- The backbone of a prosthetic hand: it joins the wrist to four finger drives and the thumb's swing drive.
- Datum: wrist flexion axis; x runs to the fingers, z toward the thumb. All drives and the wrist's pad lie on the upper face, the finger drives on spacers 1 mm high.
- Wrist pad: reaches to x = 32. M2.5 threads at (17.3, ±5.5), (28.5, −6), (28.5, 1).
- Knuckle axes (x, z): (96, 26), (98, 6.5), (96, −13), (91, −32.5), the last splayed 5° outward. Each drive has two M2.5 threads, 16 mm behind its axis and 5.3 either side.
- Thumb drive: M2.5 threads at (22.7, 11) and (33.3, 11). The thumb sweeps x 19 to 49 beyond z = 15.5.
- Finger slots begin 9.5 mm behind the axes.
- Shell screws, 2.2 mm: (66, −22), (70, 16.25), (20, −25). M2 board posts: (44.5, −5), (51.5, 19), (68.2, −3.2).
- Worst load: 73 N across the fingertips at x = 172.
- 50 a year.

All the drives stand on one face, so a flat plate does the job. 6061 is cut by laser, and the small holes are then drilled, countersunk and tapped in a jig.

The outline follows the knuckles in front, 9.8 mm behind their axes, and steps in where the thumb swings. That leaves it narrowest near x = 39: 43.5 mm, less a 13 mm window. There the fingertip load bends it with 73 N × 133 mm = 9.7 N m. At 3 mm thick it bears 212 MPa, of about 276. At 2.5 mm it would be 306, and the hand would stay bent after a fall.

Fourteen M2.5 screws come from the palm side. Their countersinks are 1.35 mm deep, so the heads lie flush and 1.65 mm of plate holds them. The board's posts screw into M2 threads in the plate itself. Two more round windows, 12 and 9 mm, lie farther forward.

The model, in CadQuery:

```python
"""Palm plate. Drawn flat: its y is the palm's z, and z = 0 is the face that carries the drives."""

import cadquery as cq

CLEAR = {2: 2.4, 2.5: 2.9, 3: 3.4, 4: 4.5}
TONGUE_SCREWS = ((17.3, -5.5), (17.3, 5.5), (28.5, -6), (28.5, 1))
PLATE_SCREWS = ((66, -22), (70, 16.25), (20, -25))
PLATE_Y = -3
PLATE_T = 3
BRACE_T = 1
PLATE_REAR = ((49, 34), (49, 15.5), (19, 15.5), (19, 10), (14, 10), (14, -10), (19, -10), (19, -22), (17, -24), (17, -28), (46, -28), (66, -39))
PLATE_WINDOWS = ((39, -16, 13), (57, 5, 12), (56, -11, 9))  # x, z and diameter
HAND_BOARD_SCREWS = ((44.5, -5), (51.5, 19), (68.2, -3.2))
KNUCKLES = {"index": (96, 26), "middle": (98, 6.5), "ring": (96, -13), "little": (91, -32.5)}
SPLAY = {"little": 5}  # its motor follows the palm's taper
BLOCK_W = 16
BLOCK_WALL_X = -9.5
BLOCK_BASE = -0.4
BLOCK_SCREW_X = -16
BLOCK_SCREW_Z = 5.3
KNUCKLE_Y = PLATE_Y + BRACE_T - BLOCK_BASE
SWIVEL_AT = (28, PLATE_Y - BLOCK_BASE, 27)

KNUCKLE_PLACES = [cq.Location((x, KNUCKLE_Y, z), (0, SPLAY.get(name, 0), 0)) for name, (x, z) in KNUCKLES.items()]


def on_palm(knuckle, x, z):
    """A place under a knuckle block, in the palm's x and z."""
    at = (knuckle * cq.Location((x, 0, z))).toTuple()[0]
    return at[0], at[2]


BLOCK_SCREWS = [on_palm(knuckle, BLOCK_SCREW_X, side * BLOCK_SCREW_Z) for knuckle in KNUCKLE_PLACES for side in (-1, 1)]
SWIVEL_SCREWS = [(SWIVEL_AT[0] + side * BLOCK_SCREW_Z, SWIVEL_AT[2] + BLOCK_SCREW_X) for side in (-1, 1)]


def knuckle_line(offset, half=BLOCK_W / 2):
    """Corners along the row of knuckles, from the little finger to the index, offset along x."""
    return [on_palm(knuckle, offset, side * half) for knuckle in reversed(KNUCKLE_PLACES) for side in (-1, 1)]


plate = (
    cq.Workplane("XY")
    .polyline([*PLATE_REAR, *knuckle_line(BLOCK_WALL_X - 0.3, BLOCK_W / 2 + 0.8)])
    .close()
    .extrude(PLATE_T)
    .edges("|Z")
    .fillet(0.8)
    .faces(">Z")
    .workplane(origin=(0, 0, 0))
)
for x, z, d in PLATE_WINDOWS:
    plate = plate.pushPoints([(x, z)]).hole(d)

result = (
    plate.pushPoints([*BLOCK_SCREWS, *SWIVEL_SCREWS, *TONGUE_SCREWS])
    .cskHole(CLEAR[2.5], 2.24 * 2.5, 90)  # ISO 10642
    .pushPoints(PLATE_SCREWS)
    .hole(2.4)
    .pushPoints(HAND_BOARD_SCREWS)
    .hole(2)
)
```
